A thumb lever latches each folding leg of a survey drone in its landing position, 480 a year, out in mud and rain. Measured from its 2.5 x 12 mm pin, with "ahead" toward the foot and "out" away from the leg: the pin turns in a lug 5 mm wide and 2.5 mm in radius, which runs on square to 4.5 mm ahead, the side of the hinge lies 2.5 mm inward, and an 8 N spring, 4 mm across, pushes outward 7 mm behind. The keeper's flank stands 11 mm ahead at its root, 0.9 mm out, and leans back toward the pin by 10.5° up to its edge, 2.5 mm out, with a groove beyond it to 15 mm ahead and 0.6 mm out; a hard landing pulls with up to 650 N, and the lever must swing 24° to let go.

The pull runs from pin to flank, while the lever's bar has to pass outside the lug, so the bar is bent as well as stretched. I make it 12 mm wide and 2.5 mm thick. With the pull about 3.5 mm off its middle, 650 x 3.5 / 12.5 + 650 / 30 comes to 204 MPa, well within what 7075 aluminium bears. It is milled in profile, and the eye and tooth are then cut along the pin. A mill standing that way leaves a radius at the tooth's foot, where the keeper's edge comes within 0.1 mm: the tooth would ride on it, and the pull could throw the latch open. So that corner is cut out sharp from the inner side, with a square-ended mill: first upright, to clear the bar up to the tooth, then tilted 10.5° to lie along the tooth.

Two cheeks straddle the lug in a 5.2 mm slot. The pin presses into them and turns in the lug.

The tooth hooks 1.6 mm deep behind the flank and follows its 10.5°. That is 1.7° more than the tooth's own arc about the pin, little enough for friction to keep the pull from driving it out. It does not wedge: the tooth stands 0.05 mm off the flank, and the leg has that much play at the latch.

A shallow 4.4 mm seat holds the spring, which gives 8 x 7 / 11 = 5 N at the tooth. The tail ends 12 mm behind the pin, where a thumb starts to open it with about 5 N, and needs more as the spring shortens.

The model, in FreeCAD:

```python
"""Leg lever. The pin stands at x = -6, y = -13, along z; ahead is +x and out is -y."""

import FreeCAD as App
import Part
from FreeCAD import Vector


class LEG:
    lever, lever_pin, lug, lug_half, back, tail = (-6, -13), 2.5, 2.5, 2.5, 2.5, -18
    catch, tooth, bite, wedge, take_up, play = 5, 3.5, 1.6, 0.03, 0, 0.05
    spring_x, spring_d, spring_seats = -13, 4, (7, 1)


LEG_LEVER_FACE = (6, 2)  # half width, radius of the tail's corners
NY = Vector(0, -1, 0)
UP = Vector(0, 0, 1)


def catch_face(h):
    """Top and root of the keeper's flank. It leans past the tooth's arc by less than the angle of friction, so that a pull can't drive the tooth out."""
    top = h.lever[1] - h.lug
    lean = (h.lug - h.bite / 2) / (h.catch - h.lever[0]) + h.wedge
    return (h.catch - lean * h.bite, top), (h.catch, top + h.bite)


def lever_inside(h):
    """The inside of the bar, which stands 0.1 off lug and keeper."""
    return h.lever[1] - h.lug - 0.1 - h.take_up


h = LEG
half, corner = LEG_LEVER_FACE

(x, y), (top, root) = h.lever, catch_face(h)
inner, cheek = lever_inside(h), h.lug - 0.2
outer, nose = inner - h.back, h.catch + h.tooth
flank = root[0] + (top[0] - root[0]) * (root[1] - inner) / h.bite

side = [(x - cheek, y), (x - cheek, inner), (h.tail, inner), (h.tail, outer), (nose, outer), (nose, root[1] - 1.2),
        (nose - 2, root[1]), (root[0] + h.play, root[1]), (flank + h.play, inner), (x + cheek, inner), (x + cheek, y)]
lines = Part.makePolygon([Vector(px, py, -half) for px, py in side])
arc = Part.Arc(Vector(x + cheek, y, -half), Vector(x, y + cheek, -half), Vector(x - cheek, y, -half)).toShape()
part = Part.Face(Part.Wire(lines.Edges + [arc])).extrude(UP * (2 * half))

# Round the tail's two corners and the outer edge of the nose
corners = [Vector(h.tail, (inner + outer) / 2, -half), Vector(h.tail, (inner + outer) / 2, half), Vector(nose, outer, 0)]
part = part.makeFillet(corner, [e for e in part.Edges if any((e.CenterOfMass - c).Length < 1e-4 for c in corners)])

slot = Part.makeBox(2 * h.lug, -inner, 2 * (h.lug_half + 0.1), Vector(x - h.lug, inner, -h.lug_half - 0.1))
pin_hole = Part.makeCylinder((h.lever_pin - 0.02) / 2, 30, Vector(x, y, -15), UP)
spring_seat = Part.makeCylinder((h.spring_d + 0.4) / 2, h.spring_seats[1], Vector(h.spring_x, inner, 0), NY)
part = part.cut(slot).cut(pin_hole).cut(spring_seat)

result = part.removeSplitter()
Part.show(result)
```
